We need the left pivot of a robot's elbow. It is fixed in the upper arm and carries a taper roller bearing in the lower arm's ear. There can be no through shaft, because cables cross the elbow on the pivot line.

Measure outward from the face of the upper arm's lug:
- The lug is ductile iron, 75 mm across at its face and 42 mm deep. Cables run right behind it, so nothing may stand out there. It can be machined from outside only.
- A lip seal for a 60 mm shaft runs from 5.5 to 13.5 mm.
- The bearing's inner ring, 50 mm bore, lies from 18.75 to 38.75 mm and must be adjustable inward to set the play.
- A cover closes the ear at 60 mm.

The bearing brings up to 40 kN radially, acting 37 mm out, reversing with every cycle. 1,200 a year.

40 kN at 37 mm bend the shaft with 1.5 kN m at the lug's face, so the joint there decides the design. I turn it from tempered 42CrMo4 and grind the bearing seat.

The root has a 45 mm pilot, 14 long, which takes the side load, and an M36 × 1.5 thread, 24 long. It ends 41 mm deep, 1 mm short of the cables. A 60 mm collar seats on the lug. Tightened to 1,200 N m, the thread pulls with about 165 kN. That keeps the collar closed up to roughly 165 × 12 mm = 2 kN m. In the pilot, 1.5 kN m give about 165 MPa.

The collar is 16 mm long and is also the seal's running surface, so I plunge-grind it too: the spiral that turning leaves would wear the lip and let grease past. Next come the 50 mm seat and an M50 × 1.5 thread for a lock nut. The inner ring stays 2.75 mm clear of the collar, so the nut can set the play. A 24 mm hexagon socket, 20 deep, takes the key and keeps the outside round.

The model, in CadQuery:

```python
"""Elbow shaft."""

import math

import cadquery as cq

SLIP = 0.04
RELIEF = 2.4  # under a thread's diameter
ROOT, STOUT_ROOT = 24, 36  # the thread that it is screwed in by is STOUT_ROOT across, ROOT long


def pin_root(pilot, deep, d=ROOT):
    return [(d, -deep - 3 - ROOT, -deep - 3), (d - RELIEF, -deep - 3, -deep), (pilot - SLIP, -deep, 0)]


ELBOW_SHAFT = pin_root(45, 14, STOUT_ROOT) + [(60, 0, 16), (50.02, 16, 35), (50 - RELIEF, 35, 38), (50, 38, 51)]
CHAMFER = 1
flats, deep = 24, 20  # hexagon socket, across flats and deep, by which the root is tightened to 1,200 N m


def shaft_profile(steps):
    """Half the section of a stepped shaft, each shoulder and end chamfered."""
    profile = [(0, steps[0][1])]
    for k, (d, start, end) in enumerate(steps):
        before, after = steps[k - 1][0] if k else 0, steps[k + 1][0] if k + 1 < len(steps) else 0
        profile += [(d / 2 - CHAMFER, start), (d / 2, start + CHAMFER)] if before < d - CHAMFER else [(d / 2, start)]
        profile += [(d / 2, end - CHAMFER), (d / 2 - CHAMFER, end)] if after < d - CHAMFER else [(d / 2, end)]
    return profile + [(0, steps[-1][2])]


steps = ELBOW_SHAFT
end = steps[-1][2]

# The hole that the hexagon socket is broached in, with room for the chips.
drill = flats + 0.5
floor = end - deep - 3
key_pilot = (
    cq.Workplane("XZ")
    .polyline([(0, end), (drill / 2, end), (drill / 2, floor), (0, floor - 0.3 * drill)])
    .close()
    .revolve(360, (0, 0), (0, 1))
)

hexagon = (
    cq.Workplane("XY", origin=(0, 0, end - deep))
    .polygon(6, flats / math.cos(math.pi / 6))
    .extrude(deep)
)

shaft = (
    cq.Workplane("XZ")
    .polyline(shaft_profile(steps))
    .close()
    .revolve(360, (0, 0), (0, 1))
    .cut(key_pilot)
    .cut(hexagon)
)

result = shaft
```
